This is the right-hand side panel of a bench laboratory machine, 500 a year. It closes the cabinet, helps carry the deck and lets cooling air through.

Measures are from the cabinet's front face and the base's top face.
- Base: 5 mm holes 16 mm inside the outer face, at 44, 230 and 402 mm back.
- Deck: underside 270 mm up, holes on the same line at 70, 240 and 410 mm.
- Rear panel: inner face 445 mm back, holes on that line 43.5 and 233.5 mm up.
- Front upright: ends 32 mm back. Its inner cheek stands 25 mm inside the outer face, to 165 mm back.
- Flush pull: body 31 x 20 mm, rim 49 x 28 mm, centred 85 mm back and 132.5 mm up.

Mains parts and a 60 mm fan lie behind the bay, so fingers must stay out and the panel needs an M4 earth stud. Assume it carries the whole 22.5 kg machine.

The base, deck and rear panel are screwed on from below, above and behind, so I fold a flange toward each. It is 1 mm DC01 steel, laser-cut, bent and powder-coated.

The flanges are 24 mm wide, which leaves 1 mm to the upright's cheek. They carry holes for eight M4 clinch nuts, as 1 mm sheet is too thin to tap, and a 4 mm hole for the earth stud. At the corners they stop 2.5 mm short, so neighbouring bends don't collide.

No screw holds the front edge, so a 10 mm lip stiffens it. It starts 0.5 mm behind the upright.

Air passes through 120 holes of 2.5 mm, 120 x 4.9 = 590 mm² in all, each too small for a finger. They sit behind the bay, beside the electronics. The pull's cut-out is 31.3 x 20.3 mm, and its rim hides the edge.

A row of vents leaves about 375 mm² of steel in the face: 221 N / 375 = 0.6 N/mm². Sheet this thin buckles long before it yields. Taken as a flat strip hinged at top and bottom, with no help from the folds, it buckles at π² x 210,000 / (12 x 0.91) x (1 / 270)² = 2.6 N/mm², over four times that stress, so it holds.

The part in build123d (millimetres):

```python
"""Right side. x runs from the cabinet's middle, y back from its front face, z up from the bench; the base's top face is at z = 16.5."""

from build123d import *

WIDTH = 600
DEPTH = 446
FOOT_H = 15
WALL_H = 270
THICK = 1.5
THIN = 1
SIDE = WIDTH / 2
BASE_TOP = FOOT_H + THICK
SEAM = BASE_TOP + WALL_H
POST_D = 32
VENT_AT, VENT_PITCH, VENT_COUNT, VENT_D = (326, 205.5), (8, 9.5), (15, 8), 2.5
PULL_AT = (85, 149)
PULL_BODY = (31, 20)
FLANGE, BOLT_X = 24, SIDE - 16  # flanges and their screws
CLINCH = {3: (4.2, 6.3, 1.5), 4: (5.4, 7.9, 2)}  # shank, body, height
FOOT_Y, SIDE_LOW_Y, SIDE_TOP_Y, REAR_Z = (44, DEPTH - 44), (230,), (70, 240, 410), (60, 250)
SIDE_EARTH = (BOLT_X, 330)
CUT = Mode.SUBTRACT


def holes(plane, d, points, reach=8):
    """Round holes that reach to both sides of the plane."""
    with Locations(plane), Locations(*points):
        Cylinder(d / 2, 2 * reach, mode=CUT)


def outline(*corners):
    """A polygon of (x, y) or (x, y, fillet)."""
    face = Face(Wire.make_polygon([c[:2] for c in corners]))
    for x, y, radius in (c for c in corners if len(c) == 3):
        face = face.fillet_2d(radius, [face.vertices().sort_by_distance((x, y, 0))[0]])
    add(face if face.normal_at().Z > 0 else -face)


def folded(plane, t, path, start, end):
    """Sheet that lies left of the path, with bends of inside radius t (or a corner's third number), from start to end along the plane's normal."""
    ways = [(Vector(b[:2]) - Vector(a[:2])).normalized() for a, b in zip(path, path[1:])]
    right, left = [], []
    for point, before, after in zip(path, ways[:1] + ways, ways + ways[-1:]):
        turn, inner = round(before.cross(after).Z), (*point, t)[2]
        away = Vector(0, 0, 1).cross(before + after) * t / (1 + before.dot(after))
        right.append((*point[:2], *[inner + t * (turn > 0)] * abs(turn)))
        left.append((point[0] + away.X, point[1] + away.Y, *[inner + t * (turn < 0)] * abs(turn)))
    with BuildSketch(plane.offset(start)) as section:
        outline(*right, *left[::-1])
    extrude(section.sketch, end - start)


front, back = POST_D + 0.5, DEPTH - THIN
with BuildPart() as side:
    folded(Plane.XZ, THIN, [(SIDE - FLANGE, BASE_TOP), (SIDE, BASE_TOP), (SIDE, SEAM), (SIDE - FLANGE, SEAM)], 2.5 - back, -front - 2.5)
    folded(Plane.XY, THIN, [(SIDE - 10, front), (SIDE, front), (SIDE, back), (SIDE - FLANGE, back)], BASE_TOP + 2.5, SEAM - 2.5)
    holes(Plane.XY.offset(BASE_TOP), CLINCH[4][0], [(BOLT_X, y) for y in FOOT_Y + SIDE_LOW_Y])
    holes(Plane.XY.offset(SEAM), CLINCH[4][0], [(BOLT_X, y) for y in SIDE_TOP_Y])
    holes(Plane.XZ.offset(-back), CLINCH[4][0], [(BOLT_X, z) for z in REAR_Z])
    holes(Plane.XY.offset(BASE_TOP), 4, [SIDE_EARTH])
    with BuildSketch(Plane.YZ.offset(SIDE)):
        with Locations(VENT_AT), GridLocations(*VENT_PITCH, *VENT_COUNT):
            Circle(VENT_D / 2)
        with Locations(PULL_AT):
            RectangleRounded(PULL_BODY[0] + 0.3, PULL_BODY[1] + 0.3, 2)
    extrude(amount=-THIN, mode=CUT)

result = side.part
```
